The upper housing of a turbomolecular pump carries the chamber and must hold back a broken rotor; 400 are made a year. Heights count from the lower body's top face, which has a 124 x 2 mm O-ring and twelve M5 screws of class 12.9 on a 138 mm circle, standing 10 mm proud. A stack of rings, 120.94 mm outside, rises to 51 mm and needs a wave spring above it, 1.5 mm high when working. Blade tips turn at 55.8 mm radius up to 56.2 mm. A bearing support with a 100.1 mm rim is shrunk in, seated at 70 mm, and a 101.7 mm screen lies at 83 mm under a snap ring of 1.6 mm wire. At 94 mm is a CF100 face (ISO 3669) for chambers of 20 kg, fixed with M8 bolts and nuts. A jammed rotor may twist the housing with 6 kNm.

A copper gasket needs a hard knife edge, and ultra-high vacuum needs a clean, smooth surface. I turn the envelope in one piece from 304L hollow bar, finish the knife edge last and electropolish it with that edge masked, because the bath would round it.

The 121 mm bore slides over the rings and ends in a shoulder at 52.5 mm, which loads the wave spring. Beside the lower blades the wall is 11 to 13.5 mm thick to hold fragments. Under the flange the neck narrows to 114 mm, because M8 nuts on the 130.3 mm circle need 7.5 mm of room inward. The cone between them leaves only 3.5 mm at the wave spring's shoulder, beside the top blades, and 3.3 mm at the neck's shoulder, just above them, so containment there must be proved by test.

Twelve blind M5 threads, 11 mm deep, keep the screws out of the vacuum. At 6 kNm each screw sees 6,000 / (12 × 0.069) = 7.2 kN sideways. A class 12.9 thread shears at about 14.2 mm² × 0.6 × 1,220 MPa = 10.4 kN, so they hold; class 8.8 would shear at 6.8 kN and must not be fitted.

The model, in CadQuery:

```python
"""Envelope. Heights count from the pump's foot, 115 mm below the lower body's top face."""

import math
import cadquery as cq

PITCH = {3: 0.5, 4: 0.7, 5: 0.8, 6: 1, 8: 1.25}
CF_D, CF_T, CF_RECESS, CF_KNIFE, CF_HOLE = 152, 20, 120.6, 115.3, 8.4  # CF100, ISO 3669
CF_HOLES = (130.3 / 2, 11.25, 360, 16)  # radius, start, sweep, count
TURBO_H = 209
TURBO_SPLIT = 115
ENVELOPE = [(74, TURBO_SPLIT), (74, 135), (71.5, 143), (71.5, 160), (57, 177), (57, TURBO_H - CF_T)]
ENVELOPE_SCREWS = (69, 15, 360, 12)
STACK_BORE_R = 56.5
SPACER_R = 60.5
STAGE_PITCH = 9
STAGES = 7
FIRST_STATOR = 118
STACK_RING_H = 3
STACK_SPRING_H = 1.5
NECK_R = 50
SCREEN_Z = 198
SCREEN_T = 0.5
LEDGE_R, LEDGE_Z = NECK_R - 1.5, 185  # the bearing support's rim sits high and flush with its ledge, so that the gas reaches the blades' tips


def rod(d, z0, z1, spots=(0, 0, 360, 1)):
    return cq.Workplane("XY", origin=(0, 0, z0)).polarArray(*spots).circle(d / 2).extrude(z1 - z0)


def tapped(m, mouth, depth, spots):
    """Blind threads, drilled three pitches deeper than they are tapped."""
    end = mouth + depth
    drill = round(m - PITCH[m] + 0.01, 1)
    return rod(m, mouth, end, spots).union(rod(drill, end, end + 3 * PITCH[m], spots))


STATOR_Z = [FIRST_STATOR + k * STAGE_PITCH for k in range(STAGES - 1)]
STACK_TOP = STATOR_Z[-1] + STACK_RING_H + STACK_SPRING_H
KNIFE_TIP, SCREEN_WIRE = TURBO_H - 0.65, 1.6
KNIFE_EDGE = [(CF_RECESS / 2, TURBO_H), (CF_RECESS / 2, KNIFE_TIP - (CF_RECESS - CF_KNIFE) / 2 * math.tan(math.radians(20))), (CF_KNIFE / 2, KNIFE_TIP), (CF_KNIFE / 2 - 0.2, TURBO_H - 1.2)]  # CF100

top, last, wide, ring = TURBO_H, STATOR_Z[-1], NECK_R + 1, SCREEN_Z + SCREEN_T
outline = [
    *ENVELOPE, (CF_D / 2 - 1, top - CF_T), (CF_D / 2, top - CF_T + 1), (CF_D / 2, top - 1), (CF_D / 2 - 1, top), *KNIFE_EDGE,
    (wide, KNIFE_EDGE[-1][1]), (wide, SCREEN_Z), (NECK_R, SCREEN_Z), (NECK_R, LEDGE_Z),
    (LEDGE_R, LEDGE_Z), (LEDGE_R, LEDGE_Z - 1.5), (STACK_BORE_R, last + STAGE_PITCH), (STACK_BORE_R, STACK_TOP),
    (SPACER_R, STACK_TOP), (SPACER_R, TURBO_SPLIT + 1), (SPACER_R + 0.5, TURBO_SPLIT),
]
envelope = (
    cq.Workplane("XZ")
    .polyline(outline)
    .close()
    .revolve(360, (0, 0, 0), (0, 1, 0))
    .edges("%CIRCLE")
    .filter(lambda edge: abs(edge.Center().z - KNIFE_EDGE[1][1]) < 0.01)
    .fillet(0.5)
    .cut(rod(2 * wide + SCREEN_WIRE, ring, ring + SCREEN_WIRE))
    .cut(rod(CF_HOLE, top - CF_T, top, CF_HOLES))
    .cut(tapped(5, TURBO_SPLIT, 11, ENVELOPE_SCREWS))
)

result = envelope
```
